If the control of a spray robot fails, its turret can swing past the end of its range at full speed. A lug on the turret then strikes this pin, from either side. Assume that the drive is cut by then. The pin must absorb 405 J and is thrown away afterwards.

Take the mouth of the pin's socket as zero height. The socket is 50 mm deep, in cast iron, and will be bored to suit the pin. The lug's underside passes at 66 mm and its top at 93 mm. The turret's rim passes 17 mm inward of the socket's axis, and a fixed block stands 16 mm outward of it. An M8 set screw in that block, at 70 mm height, keeps the pin in.

The lug may see 20 kN at most. The pin may lean up to 35° before it meets the casting. We need 200 a year, plus spares.

The pin has to bend a long way at a known force, so it is soft S235, turned from hot-rolled bar, which bends far before it breaks.

At Ø26 the plastic section is 26³/6 = 2,930 mm³. The bar is bought with a certificate that shows a yield point of at least 235 MPa and a tensile strength of at most 450 MPa. At 235 MPa the pin yields with 0.69 kN m, which is 10.4 kN at the lug's 66 mm. The 405 J then bend the pin by at most 405 / 688 = 0.59 rad, or 34°, within the 35° allowed. At Ø25 it would lean 38°; at Ø32 the lug could see 37 kN.

S235 hardens toward its tensile strength. At the certificate's 450 MPa the lug sees 20 kN, which is all that it may. Without that certificate the strength may be anything from 360 to 510 MPa. At 510 MPa this pin would put 23 kN on the lug, and a Ø28 pin 28 kN, 8 kN over the limit. S235 this thick may also yield at only 225 MPa, and this pin would then lean just over 35°.

The length is 138 mm: 50 in the socket and 88 above it, so 22 mm stands in the lug's way. The sides clear the turret by 4 mm and the block by 3 mm. The casting's designer is asked to bore the socket to Ø26.5. Both ends have the same 3 mm chamfer, so it goes in either way up.

CAD program (build123d, mm):

```python
"""Stop pin. Its foot is at z = 0, on the socket's floor; the socket's mouth is at z = 50."""

import math
from build123d import *

STOP_PIN_D = 26  # of S235 bar, certified for a yield point of at least 235 MPa and a tensile strength of at most 450 MPa
STOP_PIN_L = 138


def broken(profile):
    corners = []
    for k, (r, z, *edge) in enumerate(profile):
        for other in (profile[k - 1], profile[(k + 1) % len(profile)]) if edge else ():
            share = edge[0] / math.dist((r, z), other[:2])
            corners.append((r + (other[0] - r) * share, z + (other[1] - z) * share))
        corners += [] if edge else [(r, z)]
    return corners


STOP_PIN_PROFILE = [(0, 0), (STOP_PIN_D / 2, 0, 3), (STOP_PIN_D / 2, STOP_PIN_L, 3), (0, STOP_PIN_L)]
profile = STOP_PIN_PROFILE

with BuildPart() as body:
    with BuildSketch(Plane.XZ):
        Polygon(*broken(profile), align=None)
    revolve(axis=Axis.Z)

result = body.part
```
